Between a drive wheel's two planetary stages, one rotating piece must collect the torque of three planets and pass it to the next sun gear.

Stations run along the wheel axis, and all of it lies between 20 and 61.
- Three planet pins with 13 mm seats, at radius 45 mm, 120° apart. The planets run just beyond 61. Each pin has a 17 mm head, 2 mm thick, on the far side, and carries 2.1 kN at peak.
- Next sun: 18 teeth, module 2. Its teeth run on as a spline, with tips cut to 38.04 mm, from 23 to 59. Torque is 286 N m at peak.
- Support: one ball bearing, 50 × 72 × 12, from 30 to 42, kept by a 50 mm shaft circlip on its sun side.
- Room: 66 mm bore up to 30, 128 mm from 47.5. Between them, from 42 to 44.5, the lugs of the bearing's bore circlip reach in to 59.4 mm across.
- 200 a year, in grease.

The room gives the shape: a narrow sleeve through the bearing and a wide disc beyond it. Both are turned as one piece from quenched and tempered 42CrMo4, 38 mm long.

The disc is 112 mm across, leaving 8 mm to the housing, and 10 mm thick to hold the overhung pins. Their 13 mm holes are reamed through, so the pins go in from behind up to their heads. A 56 mm neck between disc and bearing leaves room for those heads and forms the bearing's shoulder. A circlip groove locks the other side.

The bore is broached to match the sun's own teeth, with a 38 mm root that grips the spline's tips and centres it. At peak, 286 N m is about 16 kN on 18 flanks of 2.5 × 36 mm, or 10 N/mm². The sleeve keeps 6 mm of wall under the bearing.

The model, in FreeCAD:

```python
"""Carrier. Its z = 0 is station 23, and z runs toward the planets."""

import math
import FreeCAD as App
import Part
from FreeCAD import Vector


class Gear:
    def __init__(self, module, teeth, backlash):
        self.module, self.teeth, self.backlash = module, teeth, backlash


class Bearing:
    def __init__(self, bore, outside, width):
        self.bore, self.outside, self.width = bore, outside, width


class Groove:
    def __init__(self, d, width, start):
        self.d, self.width, self.start = d, width, start


class Circlip:
    def __init__(self, groove, slot, thickness, lug, back, hole, gap):
        self.groove, self.slot, self.thickness = groove, slot, thickness
        self.lug, self.back, self.hole, self.gap = lug, back, hole, gap


K5 = 0.012
EDGE = 0.5
PRESSURE_ANGLE = 20
SUN_2 = Gear(2, 18, 0.1)
PLANET_ANGLES = (60, 180, 300)
SPLINE_D = 38
SPLINE_BORE = 33
SUN_1 = Gear(1.25, 18, 0.08)
PLANET_1 = Gear(1.25, 54, 0.08)
RING_1_X = 61
PIN_1_HOLE = 13
CARRIER_D, CARRIER_T, CARRIER_X, CARRIER_SHOULDER = 112, 10, 23, 56
CARRIER_BEARING, CARRIER_BEARING_X = Bearing(50, 72, 12), 30  # 61910, open, with C4 clearance, since the pressed-in sun swells its seat
CLIP_50 = Circlip(47, 2.15, 2, 6.9, 5.1, 2.5, 6.3)


def pitch_radius(gear):
    return gear.module * gear.teeth / 2


def polar(radius, angles):
    return [(radius * math.cos(math.radians(a)), radius * math.sin(math.radians(a))) for a in angles]


ORBIT_1 = pitch_radius(SUN_1) + pitch_radius(PLANET_1)
PINS_1_AT = polar(ORBIT_1, PLANET_ANGLES)


def profile(origin, *corners):
    """The (radius, z) points of a turned section, from its corners (diameter, station, chamfer if any)."""
    sharp, points = [(c[0] / 2, c[1] - origin) for c in corners], []
    for k, (corner, p) in enumerate(zip(corners, sharp)):
        if len(corner) == 2:
            points.append(p)
            continue
        for q in (sharp[k - 1], sharp[(k + 1) % len(sharp)]):
            share = corner[2] / math.dist(p, q)
            points.append((p[0] + share * (q[0] - p[0]), p[1] + share * (q[1] - p[1])))
    return points


def section(points):
    corners = [Vector(r, 0, z) for r, z in points]
    return Part.Face(Part.makePolygon(corners + corners[:1]))


def band(bore, outside, start, width):
    """The section of a plain ring."""
    return section(profile(0, (bore, start), (outside, start), (outside, start + width), (bore, start + width)))


def turned(face):
    return face.revolve(Vector(0, 0, 0), Vector(0, 0, 1), 360)


def gap_flank(gear):
    """One involute flank of the tooth gap that lies on the x axis, from its inner end outward."""
    pitch, angle = pitch_radius(gear), math.radians(PRESSURE_ANGLE)
    base = pitch * math.cos(angle)
    inner = pitch - 1.25 * gear.module
    outer = pitch + 1.25 * gear.module
    start, points = max(inner, base), []
    for k in range(9):
        radius = start + (outer - start) * (k / 8) ** 1.5
        roll = math.acos(min(base / radius, 1))
        unwound = (math.tan(roll) - roll) - (math.tan(angle) - angle)
        half = math.pi / (2 * gear.teeth) + gear.backlash / (2 * pitch) + unwound
        points.append((radius * math.cos(half), radius * math.sin(half)))
    root = [(points[0][0] * inner / start, points[0][1] * inner / start)] if start > inner else []
    return root, points


def tooth_gaps(gear, height):
    """All the gaps of a gear, which has a tooth on the x axis."""
    root, flank = gap_flank(gear)
    upper = [Vector(x, y, 0) for x, y in flank]
    lower = [Vector(x, -y, 0) for x, y in flank]
    upper_curve, lower_curve = Part.BSplineCurve(), Part.BSplineCurve()
    upper_curve.interpolate(upper)
    lower_curve.interpolate(lower)
    bottom = Part.makePolygon([lower[0]] + [Vector(x, -y, 0) for x, y in root]
                              + [Vector(x, y, 0) for x, y in root] + [upper[0]])
    outline = Part.Wire([upper_curve.toShape(), Part.LineSegment(upper[-1], lower[-1]).toShape(),
                         lower_curve.toShape()] + bottom.Edges)
    gap = Part.Face(outline).extrude(Vector(0, 0, height))
    return [gap.rotated(Vector(0, 0, 0), Vector(0, 0, 1), (180 + 360 * k) / gear.teeth) for k in range(gear.teeth)]


CARRIER_BEARING_END = CARRIER_BEARING_X + CARRIER_BEARING.width
CARRIER_PLATE_X = RING_1_X - CARRIER_T
CARRIER_SEAT = CARRIER_BEARING.bore + K5
CARRIER = profile(CARRIER_X, (SPLINE_BORE, CARRIER_X, EDGE), (CARRIER_SEAT, CARRIER_X, EDGE), (CARRIER_SEAT, CARRIER_BEARING_END),
                  (CARRIER_SHOULDER, CARRIER_BEARING_END), (CARRIER_SHOULDER, CARRIER_PLATE_X), (CARRIER_D, CARRIER_PLATE_X, EDGE), (CARRIER_D, RING_1_X, EDGE),
                  (SPLINE_BORE, RING_1_X, EDGE))
CARRIER_CLIP_GROOVE = Groove(CLIP_50.groove, CLIP_50.slot, CARRIER_BEARING_X - CLIP_50.slot - CARRIER_X)
SPLINE = Gear(SUN_2.module, SUN_2.teeth, 0.02)  # the sun's own teeth, cut short, fitted on their tips

length = RING_1_X - CARRIER_X
carrier = turned(section(CARRIER))
carrier = carrier.cut(turned(band(CARRIER_CLIP_GROOVE.d, CARRIER_SHOULDER, CARRIER_CLIP_GROOVE.start, CARRIER_CLIP_GROOVE.width)))
for x, y in PINS_1_AT:
    carrier = carrier.cut(Part.makeCylinder(PIN_1_HOLE / 2, length, Vector(x, y, 0)))
spline = Part.makeCylinder(SPLINE_D / 2, length).cut(tooth_gaps(SPLINE, length))
carrier = carrier.cut(spline).removeSplitter()

result = carrier
Part.show(result)
```
